Inside a robot's turret, a 28 mm cable bundle rises on the waist axis, arches over and comes down 100 mm to the right of it. It must be anchored there, 112 mm above the motor plate. Your part does that.

Datum: waist axis and the plate's top face; x to the right. The bundle is held by a bought saddle, 10 mm wide and 52 over its feet, with two M4 screws 42 mm apart, across the x direction.

The plate ends at x = 90. A cable tube with a 44 mm collar stands on the axis. The waist motor's side is at y = -35.5. Sunk M6 screws at (77, 28) and (78, -25) must stay free, and so must a grease plug at (50, 29).

The turret's twisting pulls on the bundle; reckon with 50 N. Some oil mist. Yearly need: 300.

One bend makes the whole part: an L of 3 mm mild steel, laser-cut, folded with a 3 mm inner radius and zinc plated against the mist.

The upright's outer face is at x = 86, which puts the middle of the bundle at x = 100. The foot runs back to x = 46, well clear of the tube's collar, and takes two M5 screws at x = 56. It is 32 mm wide, so the plate's sunk screws and the grease plug stay uncovered.

At the top the sheet widens to a head of 54 × 16 mm for the saddle's feet, with the M4 threads cut in the sheet.

A 50 N pull at 112 mm gives 5.6 Nm at the bend. On 32 × 3 mm that is 117 MPa, half the yield of this steel.

The model, in OpenSCAD:

```openscad
// Harness post.

$fn = 96;
eps = 0.01;

CLAMP_FOOT = 21;
SHEET_CLAMP_THREAD = 4;  // M4
POST_T = 3;
POST_X = 86;
POST_FOOT = 46;
POST_W = 32;
POST_HEAD = [54, 16];
POST_CLAMP_Z = 112;
POST_BOLTS = [56, 9];
POST_BOLT_CLEARANCE = 5.5;  // M5

module rounded(width, height, radius) {
    offset(r = radius)
        square([width - 2 * radius, height - 2 * radius], center = true);
}

function arc(centre, radius, start, end, steps = $fn / 4) =
    [for (i = [0:steps])
        let (a = start + (end - start) * i / steps)
        centre + radius * [cos(a), sin(a)]];

module side() {
    bend = [POST_X - 2 * POST_T, 2 * POST_T];
    polygon(concat(
        [[POST_FOOT, 0]],
        arc(bend, 2 * POST_T, -90, 0),
        [[POST_X, POST_CLAMP_Z], [POST_X - POST_T, POST_CLAMP_Z]],
        arc(bend, POST_T, 0, -90),
        [[POST_FOOT, POST_T]]
    ));
}

module post() {
    difference() {
        union() {
            rotate([90, 0, 0])
                linear_extrude(POST_W, center = true)
                    side();
            translate([POST_X - POST_T, 0, POST_CLAMP_Z])
                rotate([90, 0, 90])
                    linear_extrude(POST_T)
                        rounded(POST_HEAD[0], POST_HEAD[1], 3);
        }

        for (side = [1, -1]) {
            // The clearance holes in the foot
            translate([POST_BOLTS[0], side * POST_BOLTS[1], -eps])
                cylinder(d = POST_BOLT_CLEARANCE, h = POST_T + 2 * eps);

            // The threads for the sheet clamp, through the head
            translate([POST_X - POST_T - eps, side * CLAMP_FOOT, POST_CLAMP_Z])
                rotate([0, 90, 0])
                    cylinder(d = SHEET_CLAMP_THREAD, h = POST_T + 2 * eps);
        }
    }
}

post();
```
